The electrics of a 230 V bench instrument are reached through an opening in its rear panel. Please design what closes that opening; a service engineer should be able to take it off with one screwdriver.

Take x from the cabinet's middle and z up from the bench. The opening runs from z 87.2 to z 423.8. Its right edge is at x 91.3. On the left it is bounded by the side panel's inner face at x -177.8, which stands 6 mm proud of the rear. The rear panel is 1.2 mm thick. Behind the opening, flush with that panel's inner face, are two upright steel flanges of the earthed chassis, 17 and 18 mm wide, with M4 nuts at x -169 and x 81, each at z 102 and z 410. The cover should lie flush with the panel. It carries no load beyond a hand's push. Yearly need: 600.

Two flanges already back both long edges, so the cover can be a flat plate with no bends of its own. I make it from 1.2 mm steel, the panel's thickness, so that it lies flush. It is laser-cut and powder coated.

It measures 267.9 x 335 mm with 2 mm corners. The gap is 0.8 mm at the top and bottom, 1 mm on the right and 0.2 mm at the side panel. Four 5 mm holes take the M4 screws. They allow 0.5 mm of play each way, which is less than the gap above and below, so the plate cannot jam there. Sideways, the same play lets the fitter shift it off the side panel.

The powder coat would insulate the cover from the earthed flanges, and there is mains behind it. So a toothed lock washer for M4 goes under each screw head, where it bites through the coat and earths the cover through the screw. The washers must go back whenever the cover does. They are bought parts, four to a cover, and 8 mm across, so they bear on the plate all round its 5 mm holes. The program draws only the cover.

CAD program (CadQuery, mm):

```python
"""Service cover."""

import cadquery as cq

HALF = 179
T = 1.2
PANEL_HOLE = 5
INNER = HALF - T
COVER_SCREWS = {"Bulkhead-1": [(-169, 410), (-169, 102)], "Partition-1": [(81, 410), (81, 102)]}
COVER_X = 90.5
COVER_Z = (88, 423)

cover = (
    cq.Workplane("XZ", origin=((COVER_X - INNER) / 2, T, sum(COVER_Z) / 2))
    .rect(COVER_X + INNER - 0.4, COVER_Z[1] - COVER_Z[0])
    .extrude(T)
    .edges("|Y")
    .fillet(2)
)

# Clearance holes for the four M4 screws; a toothed washer under each head earths the cover.
holes = (
    cq.Workplane("XZ")
    .pushPoints([p for points in COVER_SCREWS.values() for p in points])
    .circle(PANEL_HOLE / 2)
    .extrude(T + 0.1, both=True)
)

result = cover.cut(holes)
```
